Each rear arm of a folding drone is a trough of glass-filled nylon 6, open below, and this part closes it over the motor's wires. With s along the arm from its hinge end, t across and z up, the open edge follows z = -0.054 s from the hinge block at s = 7.9 to the motor pod at s = 105.0; the arm is 8.6 to 8.8 mm wide over most of its length and 12.2 mm at the pod, with 1.1 mm walls. Three 1.2 mm wires and a thin pair lie in two waves that feed the fold: they dip 5.2 mm below the edge near s = 27 and 4 mm near s = 52, and elsewhere stay at least 1.4 mm above it. The rotor lifts with up to 5.7 N at s = 119.5, and the arm needs the part to close its section. The same part serves left and right, 600,000 a year, outdoors.

The cover has to work as the arm's fourth wall, so it is moulded in the arm's own PA6-GF30 and welded to it by ultrasound along both long edges. The arm's edge is flat. If the cover's were flat too, nothing would gather the ultrasound to start the melt, and the weld wouldn't be sound: this nylon is semi-crystalline, so it takes much heat to melt and sets fast. So a pointed ridge runs along the middle of each long edge of the cover, 0.5 mm high and 60° at the tip, and melts away into the joint.

It is a trough with 1.1 mm walls. Its depth is about 9 mm near the hinge, where the rotor's lift bends the arm most, and about 5 mm at the pod. That also gives the dipping wires their room. The ends have 1° of draft: at the open edge they stop about 0.25 mm short of the hinge block and of the pod, and the gaps widen toward the floor.

Cross ribs at s = 40, 65 and 90 stiffen the trough where the wires run high. A tongue on each rib rises 1.2 mm into the arm, under the wires, with 0.35 mm to each wall, and locates the cover for welding. While the ridges still hold the cover 0.5 mm off, it already reaches 0.7 mm in. Its play leaves each ridge's tip on the arm's edge if the cover lies straight; askew, the tips could slip off the edge near the hinge, so the welding fixture also holds the cover's sides in line with the arm's.

The section is symmetrical about t = 0, so one tool serves both sides. A small tapered nub stands under the floor at s = 90.

CAD program (CadQuery, mm):

```python
"""Rear arm cover."""

import math
import cadquery as cq

DRAFT = 1  # degrees
ARM_WALL, ARM_EDGE_R = 1.1, 2.6
POD_BACK = 14.5
REAR_L = 119.5
REAR_SEAM = (0, -0.054)
REAR_SIDES = [(2, -4.3, 4.3), (9, -4.4, 4.4), (20, -4.4, 4.4), (36, -4.4, 4.4), (54, -4.3, 4.3), (72, -4.3, 4.3), (86, -4.3, 4.3), (95, -4.4, 4.4), (100.5, -4.9, 4.9), (104.8, -6.1, 6.1)]
REAR_KEEL = [(-3.5, 6), (4, 9), (11, 9), (50, 7), (104.8, 5.1)]
REAR_HEEL_S, REAR_NUB_S, REAR_NUB_H = 8, 90, 4.5
COVER_RIB_S = (40, 65, 90)
RIDGE_H, RIDGE_TIP, RIDGE_SUNK = 0.5, 60, 0.1  # they melt away in the weld; degrees at the tip, and how deep the foot is sunk in the wall


def tan(degrees):
    return math.tan(math.radians(degrees))


def pad(x0, x1, y0, y1, z0, z1, draft):
    """A block from z0 to z1; it narrows by the draft (widens, if that is negative)."""
    length, width, shrink = x1 - x0, y1 - y0, 2 * abs(z1 - z0) * tan(draft)
    return (
        cq.Workplane("XY", origin=((x0 + x1) / 2, (y0 + y1) / 2, z0))
        .rect(length, width)
        .workplane(offset=z1 - z0)
        .rect(length - shrink, width - shrink)
        .loft(ruled=True)
    )


def flow(table, place):
    """A row of numbers read off at another place, on curves that never overshoot the given ones."""
    knots, rows = [row[0] for row in table], [row[1:] for row in table]
    steps = [b - a for a, b in zip(knots, knots[1:])]
    rates = [[(v - u) / h for u, v in zip(a, b)] for a, b, h in zip(rows, rows[1:], steps)]
    slopes = [rates[0], *([2 * p * q / (p + q) if p * q > 0 else 0 for p, q in zip(a, b)] for a, b in zip(rates, rates[1:])), rates[-1]]
    k = min(max(sum(knot <= place for knot in knots) - 1, 0), len(steps) - 1)
    t, h = (place - knots[k]) / steps[k], steps[k]
    return [(1 + 2 * t) * (1 - t) ** 2 * a + t * (1 - t) ** 2 * h * p + t * t * (3 - 2 * t) * b + t * t * (t - 1) * h * q
            for a, b, p, q in zip(rows[k], rows[k + 1], slopes[k], slopes[k + 1])]


def level_at(s):
    return REAR_SEAM[0] + REAR_SEAM[1] * s


def stations(span):
    return [span[0] + (span[1] - span[0]) * k / 15 for k in range(16)]


def keel(span, inward=0, lift=0):
    """An arm below its seam, between two places along it."""
    wall_lean = 2.5  # degrees
    sections = []
    for s in stations(span):
        (t0, t1), (deep,) = flow(REAR_SIDES, s), flow(REAR_KEEL, s)
        top, deep = level_at(s) + lift, max(deep - inward + lift, 0.3)
        r, lean = min(ARM_EDGE_R - 0.6 * inward, 0.6 * deep), deep * tan(wall_lean)
        left, right, bottom = t0 + inward + lean, t1 - inward - lean, top - deep
        # where the round edges meet the floor and the leaning walls
        reach = r * tan(45 - wall_lean / 2)
        out, up = reach * math.sin(math.radians(wall_lean)), reach * math.cos(math.radians(wall_lean))
        sections.append(
            cq.Workplane("YZ", origin=(s, 0, 0))
            .moveTo(t0 + inward, top)
            .lineTo(left - out, bottom + up)
            .tangentArcPoint((left + reach, bottom), relative=False)
            .lineTo(right - reach, bottom)
            .tangentArcPoint((right + out, bottom + up), relative=False)
            .lineTo(t1 - inward, top)
            .close()
            .val()
        )
    return cq.Workplane(obj=cq.Solid.makeLoft(sections))


def weld_ridge(span, side, inward):
    """A pointed ridge along the middle of a long edge, where the ultrasound starts the melt; span: that of the keel, whose walls it follows."""
    half = (RIDGE_H + RIDGE_SUNK) * tan(RIDGE_TIP / 2)
    sections = []
    for s in stations(span):
        t, top = flow(REAR_SIDES, s)[side] + inward * ARM_WALL / 2, level_at(s)
        sections.append(
            cq.Workplane("YZ", origin=(s, 0, 0))
            .polyline([(t - half, top - RIDGE_SUNK), (t + half, top - RIDGE_SUNK), (t, top + RIDGE_H)])
            .close()
            .val()
        )
    # they end just short of the cover's ends
    room = cq.Workplane("XY", origin=((span[0] + span[1]) / 2, 0, -20)).box(
        span[1] - span[0] - 2, 40, 25, centered=(True, True, False)
    )
    return cq.Workplane(obj=cq.Solid.makeLoft(sections)).intersect(room)


def arm_cover(span, hollow_from):
    """The trough that closes an arm; tongues on its cross ribs rise into the arm and locate it."""
    room = keel((hollow_from - 1, span[1]), ARM_WALL, 1).intersect(
        pad(hollow_from, span[1] - ARM_WALL, -20, 20, REAR_SEAM[0] + 2, -20, DRAFT)
    )
    for s in COVER_RIB_S:
        room = room.cut(pad(s - 0.4, s + 0.4, -20, 20, level_at(s) + 2, -20, -0.7))

    long_span = (span[0] - 0.5, span[1] + 0.5)
    cover = (
        keel(long_span)
        .intersect(pad(*span, -20, 20, REAR_SEAM[0] + 2, -20, DRAFT))
        .cut(room)
        .union(weld_ridge(long_span, 0, 1))
        .union(weld_ridge(long_span, 1, -1))
    )
    for s in COVER_RIB_S:
        t0, t1 = flow(REAR_SIDES, s)
        tongue = cq.Workplane("XY", origin=(s, (t0 + t1) / 2, level_at(s) - 0.3)).box(
            0.8, t1 - t0 - 2 * (ARM_WALL + 0.35), 1.5, centered=(True, True, False)
        )
        cover = cover.union(tongue)
    return cover


def make_nub():
    floor = REAR_SEAM[1] * REAR_NUB_S - REAR_KEEL[-1][1]
    height = REAR_NUB_H + 0.3
    grow = height * tan(12)
    tip = cq.Sketch().rect(4, 2).vertices().fillet(0.9)
    root = cq.Sketch().rect(4 + 2 * grow, 2 + 2 * grow).vertices().fillet(0.9 + grow)
    return (
        cq.Workplane("XY", origin=(REAR_NUB_S, 0, floor - REAR_NUB_H))
        .placeSketch(tip, root.moved(cq.Location(cq.Vector(0, 0, height))))
        .loft(ruled=True)
    )


def make_rear_arm_cover():
    cover = arm_cover((REAR_HEEL_S + 0.1, REAR_L - POD_BACK - 0.1), REAR_HEEL_S + 1.2)
    return cover.union(make_nub())


result = make_rear_arm_cover()
```
